Two facing fingers close on an upright steel blank, 70 mm across, oily or hot from the furnace, and lift it. Each hangs under a jaw block 42 mm wide and 26 long, with a 3 mm stainless heat break between, two 6 mm dowels, 28 mm apart, and two M5 screws coming down 12 mm ahead of them. From the point midway between the dowels, the blank's axis lies 96 mm ahead and 25 mm to the side; shut empty, the pair should enclose 66 mm, so that a worn or small blank is still squeezed. The grip pushes each finger open with up to 560 N, and the blank must not slip down; 240 fingers a year serve both left and right jaws.

Heat and scale point to 316, laser-cut from 12 mm plate. A right-angled vee centres the blank, and its root lies where two of them enclose 66 mm.

The push makes 560 × 0.096 = 54 N m at the dowels, or 1.9 kN on each across their 28 mm. They carry the moment, so the M5 screws only clamp.

The weakest section runs through the two dowel holes, where its modulus of 2160 mm³ gives 54 000 / 2160 = 25 MPa. Behind the vee I leave a 22 mm neck. Each flank takes about 400 N, some 43 mm off the neck's middle, which gives 18 MPa. Both are low, as they should be for steel that gets hot.

Five grooves, 1 mm deep at 2.3 mm pitch, run along each flank and bite against downward slip. The dowel holes and threads go right through, so the same finger turned over fits the other jaw.

The part in CadQuery (millimetres):

```python
"""Finger. Its gripping edge faces +x; turned over, it serves the other jaw.

Origin on the axis that the jaw swings about: 44 mm behind the point midway between the dowels, and 4 mm above the finger's top. +y is ahead, +z up.
"""

import cadquery as cq


def both(size):
    return -size, size


def row(middle, pitch, count):
    return [middle + pitch * (k - (count - 1) / 2) for k in range(count)]


LEAD_IN = 0.5

PIVOT_X = 25
LEVER_NOSE = 37
JAW_L, JAW_W, JAW_Z, INSULATOR_T, FINGER_T = 26, 42, (-1, 46), 3, 12  # jaw block, the heat break under it, and the finger's plate
FINGER_TOP, FINGER_HOLE_X = JAW_Z[0] - INSULATOR_T, both(14)
FINGER_SCREW_D = 5
FINGER_SCREWS = [(x, LEVER_NOSE + 19) for x in FINGER_HOLE_X]
FINGER_DOWELS = [(x, LEVER_NOSE + 7) for x in FINGER_HOLE_X]
FINGER_DOWEL_D = 6
FINGER_L, FINGER_W, VEE_Y, FINGER_GAP = 175, 22, 140, 38
BLANK_D, SQUEEZE = 70, 4  # shut, the vees enclose 4 less than the blank: 445 N a finger after friction, and 3 of stroke left on a blank of 69
VEE_ROOT = PIVOT_X - (BLANK_D - SQUEEZE) / 2**0.5
SERRATION_Z, SERRATION_DEPTH, SERRATION_RUN = row(0, 2.3, 5), 1, (22, 45)  # they bite an oiled blank, and hold 340 N where a hard stop asks 121
PROUD = 0.1  # the groove cutter stands this far out of the flank
FLANKS = [cq.Plane(origin=(VEE_ROOT, VEE_Y, FINGER_TOP - FINGER_T / 2), xDir=(1, s, 0), normal=(1, -s, 0)) for s in both(1)]  # x along the flank, z out of it

edge, root, heel = PIVOT_X - FINGER_GAP / 2, VEE_ROOT, LEVER_NOSE + JAW_L + 7
inner = [(JAW_W / 2, LEVER_NOSE), (JAW_W / 2, heel), (edge, VEE_Y - 40), (edge, VEE_Y - edge + root), (root, VEE_Y), (edge, VEE_Y + edge - root), (edge, FINGER_L)]
outer = [(edge - FINGER_W, FINGER_L), (root - FINGER_W, VEE_Y + 8), (root - FINGER_W, VEE_Y - 16), (-JAW_W / 2, heel), (-JAW_W / 2, LEVER_NOSE)]

# Threads at their major diameter; reamed holes with a lead-in.
finger = (
    cq.Workplane("XY", origin=(0, 0, FINGER_TOP - FINGER_T))
    .polyline(inner + outer)
    .close()
    .extrude(FINGER_T)
    .edges("|Z")
    .fillet(3)
    .faces(">Z")
    .workplane(origin=(0, 0, FINGER_TOP))
    .pushPoints(FINGER_SCREWS)
    .hole(FINGER_SCREW_D)
    .pushPoints(FINGER_DOWELS)
    .cskHole(FINGER_DOWEL_D, FINGER_DOWEL_D + 2 * LEAD_IN, 90)
)

# One vee groove along x, with half a cone for its blind end.
half_width = SERRATION_DEPTH + PROUD
groove_end = (
    cq.Workplane("YZ", origin=(SERRATION_RUN[0], 0, 0))
    .polyline([(0, -SERRATION_DEPTH), (half_width, PROUD), (0, PROUD)])
    .close()
    .revolve(180, (0, 0), (0, 1))
)
groove = (
    cq.Workplane("YZ", origin=(SERRATION_RUN[0], 0, 0))
    .polyline([(0, -SERRATION_DEPTH), (half_width, PROUD), (-half_width, PROUD)])
    .close()
    .extrude(SERRATION_RUN[1] - SERRATION_RUN[0])
    .union(groove_end)
)
for flank in FLANKS:
    for z in SERRATION_Z:
        place = cq.Location(flank) * cq.Location((0, z, 0))
        finger = finger.cut(cq.Workplane(obj=groove.val().moved(place)))

result = finger
```
